Each fuel pump has two small check valves, and each needs a post that holds the valve together, guides the disc and limits its lift. Datum: the seat's sealing face.

- Seat: brass, 0.8 mm thick, with a 2.1 mm centre hole. Six 2 mm ports lie on a 6.6 mm circle.
- Disc: rubber, 10 mm across, 1 mm thick, with a 3.1 mm hole. Fully open, it must not throttle the ports.
- Spring: 5.8 mm outside, 5.2 inside, 4.8 long when free. It pushes the disc shut with about 0.09 N, at 4 mm long.
- Room: 6.7 mm above the face, 11.4 mm across.
- The valve must work either way up and never come apart.
- Petrol with some water, -20 to +100 °C.
- 40,000 a year.

At 40,000 a year, a stepped post this small is cheapest cold headed. Brass C260 heads well, resists wet petrol and can be riveted.

From the seat up, a 2.8 mm shank guides the disc with 0.15 mm clearance all round. At 2.2 mm it steps out to 4.8 mm, which stops the 1 mm disc after 1.2 mm of lift. The edge then opens π × 10 × 1.2 = 38 mm², twice the ports' 18.8 mm².

The 4.8 mm part also centres the spring. A 7 mm head, 5 mm above the seat, holds the spring at its 4 mm shut length. The whole post stands 5.9 mm high, within the room.

Spring and disc go on from below. Then the 2 mm tail passes the seat and is riveted to a 3 mm head, which keeps the set together either way up.

The model, in CadQuery:

```python
"""Valve stem."""

import cadquery as cq

SEAT_T = 0.8
DISC_T = 1
LIFT = 1.2
STEM_D, GUIDE_D, STEM_H, STEM_HEAD_D, STEM_HEAD_H, STEM_TAIL_D, STEM_RIVET_D, STEM_RIVET_H = 2.8, 4.8, 5, 7, 0.9, 2, 3, 0.6

# The valve stem from the seat's face up, after the tail; its step stops the disc.
step = DISC_T + LIFT

result = (
    cq.Workplane("XZ")
    .moveTo(0, -SEAT_T - STEM_RIVET_H)
    .lineTo(STEM_RIVET_D / 2 - 0.4, -SEAT_T - STEM_RIVET_H)
    .tangentArcPoint((0.4, 0.4))
    .lineTo(STEM_RIVET_D / 2, -SEAT_T)
    .lineTo(STEM_TAIL_D / 2, -SEAT_T)
    .lineTo(STEM_TAIL_D / 2, 0)
    .lineTo(STEM_D / 2, 0)
    .lineTo(STEM_D / 2, step)
    .lineTo(GUIDE_D / 2, step)
    .lineTo(GUIDE_D / 2, STEM_H)
    .lineTo(STEM_HEAD_D / 2, STEM_H)
    .lineTo(STEM_HEAD_D / 2, STEM_H + STEM_HEAD_H - 0.2)
    .lineTo(STEM_HEAD_D / 2 - 0.2, STEM_H + STEM_HEAD_H)
    .lineTo(0, STEM_H + STEM_HEAD_H)
    .close()
    .revolve(360, (0, 0, 0), (0, 1, 0))
)
```
